Once a slider's drive belt is tensioned, its end clamp must be locked by hand, without tools, on the two 6 mm steel pins along which it slides. This part does the locking. It works in an M5 thread that runs down from the clamp's top face to a pin, whose upper side lies 9 mm below that face. Separate draw screws carry the 80 N of belt tension, so this part only has to stop creep and rattle, at a finger torque of about 0.5 Nm. The belt rises beside it, its edge 13.5 mm to the side of the thread's axis, and must not be touched. Three go into each slider, 180 a year, for dry indoor and location use.

Fingers need a head that they can grip, so it is 15 mm across and 12 mm tall, with a knurl. At 0.5 Nm, thumb and finger must each drag on it with 0.5 / 0.015 = 33 N, and a smooth head would leave that to skin friction alone. The knurl is straight, with 59 grooves at 0.8 mm pitch, 0.35 mm deep, and measures 15 mm across its crests. Its edge stays at least 6 mm from the belt. The shank is 10 mm long and the pin lies 9 mm down, so the tip lands on the pin while the head is still 1 mm above the clamp. A shank under 9 mm would seat the head first and lock nothing.

At 0.5 Nm an M5 thread presses with roughly 0.5 / (0.2 × 0.005) = 500 N. A 3.9 mm neck, 2 mm long, lets the thread run out below the head. The screw is turned from free-cutting steel bar in one piece and blackened. The tip has a 0.6 mm chamfer to start the thread.

The part in CadQuery (millimetres):

```python
"""Clamp screw."""

import math

import cadquery as cq

LEAD_IN = 0.5
CLAMP_SCREW_L = 10
THUMB_D = 15
THUMB_HEAD = 12
KNURL_GROOVES = 59  # 0.8 mm pitch
KNURL_CUT = 0.5  # side of a square on its corner, which cuts 0.35 deep

head_d = THUMB_D
head_l = THUMB_HEAD
length = CLAMP_SCREW_L

screw = (
    cq.Workplane("XZ")
    .polyline(
        [
            (0, head_l),
            (head_d / 2 - 1, head_l),
            (head_d / 2, head_l - 1),
            (head_d / 2, LEAD_IN),
            (head_d / 2 - LEAD_IN, 0),
            (3.9 / 2, 0),
            (3.9 / 2, -2),
            (5 / 2, -2),
            (5 / 2, -length + 0.6),
            (5 / 2 - 0.6, -length),
            (0, -length),
        ]
    )
    .close()
    .revolve(360, (0, 0), (0, 1))
)

knurl = (  # straight; it runs out in the head's chamfers
    cq.Workplane("XY")
    .polarArray(head_d / 2, 180 / KNURL_GROOVES, 360, KNURL_GROOVES)
    .polygon(4, KNURL_CUT * math.sqrt(2))
    .extrude(head_l)
)

result = screw.cut(knurl)
```
